Five greasing points deep inside the vehicle are to be served from one place behind the end hatch. This part holds the five nipples and passes the grease on to five separate lines.

It hangs under a steel shelf 7.9 mm thick, which has two 5.5 mm holes, 44 mm apart across the vehicle. Take the midpoint between them, on the shelf's underside, as datum. The hatch is 48 mm in front. A towing lug lies 56 mm below, and the battery's flank 37 mm to one side.

In front go straight M6 nipples with a 5.5 mm thread; the grease gun's coupler is 16 mm across. Behind go M6 push-in fittings with a 5 mm thread and a 10 mm hexagon, for 4 mm tube. A hand gun can reach 400 bar. One per vehicle, so 60 a year.

Five straight passages through a plate do the whole job: nipple in front, fitting behind. There are no cross drillings to plug. The block is 60 x 48 mm, laser-cut from 15.9 mm S235, tapped and zinc-plated.

The thickness holds both threads, 5.5 + 5 mm, with 5 mm between them. It also leaves room for two M5 threads in the top edge, which hang the block from the shelf.

The ports stand in two staggered rows, three at 20 mm down and two at 38. Neighbours are at least 20 mm apart, so the 16 mm coupler fits on each. The upper row begins 4.6 mm below the ends of the M5 drillings.

At 400 bar an M6 port sees 40 N/mm² x 28 mm² = 1.1 kN, little for its thread. The block ends 8 mm above the towing lug.

CAD program (build123d, mm):

```python
"""Grease block."""

from functools import cache
from build123d import *

BED_T = 15.88
PITCH = {3: 0.5, 4: 0.7, 5: 0.8, 6: 1, 8: 1.25, 10: 1.5, 12: 1.75}
GREASE_BLOCK = (60, 48)
GREASE_BLOCK_HOLES = [(0, -22), (0, 22)]
GREASE_BLOCK_TAP = 10
GREASE_PORTS = [(-20, -20), (-10, -38), (0, -20), (10, -38), (20, -20)]
UP = Vector(0, 0, 1)
Y = Vector(0, 1, 0)
FOOT = (Align.CENTER, Align.CENTER, Align.MIN)
CUT = Mode.SUBTRACT


def frame_at(origin, z=UP, x=None):
    return Location(Plane(origin=origin, x_dir=x, z_dir=z))


def rod(d, length, origin, way, mode=Mode.ADD):
    with Locations(frame_at(origin, way)):
        Cylinder(d / 2, length, align=FOOT, mode=mode)


def blind_tap(d, depth, origin, way):
    """A tapped hole, with the tap drill three pitches deeper."""
    rod(d, depth, origin, way, CUT)
    rod(tap_drill(d), depth + 3 * PITCH[d], origin, way, CUT)


def tap_drill(d, pitch=None):
    return round(d - (pitch or PITCH[d]) + 0.01, 1)


def holes(d, spots=((0, 0),)):
    with Locations(*spots):
        Circle(d / 2, mode=CUT)


@cache
def make_grease_block():  # hangs under the steel shelf; each hole takes a nipple in front and a line behind
    """Drawn with y up and z forward, to the hatch. The origin is on the shelf's underside, in the block's back face, 7.9 mm behind the midpoint between the shelf's holes."""
    with BuildPart() as manifold:
        with BuildSketch():
            Rectangle(*GREASE_BLOCK, align=(Align.CENTER, Align.MAX))
            holes(6, GREASE_PORTS)
        extrude(amount=BED_T)
        for _, u in GREASE_BLOCK_HOLES:
            blind_tap(5, GREASE_BLOCK_TAP, (u, 0, BED_T / 2), -Y)
    return manifold.part


result = make_grease_block()
```
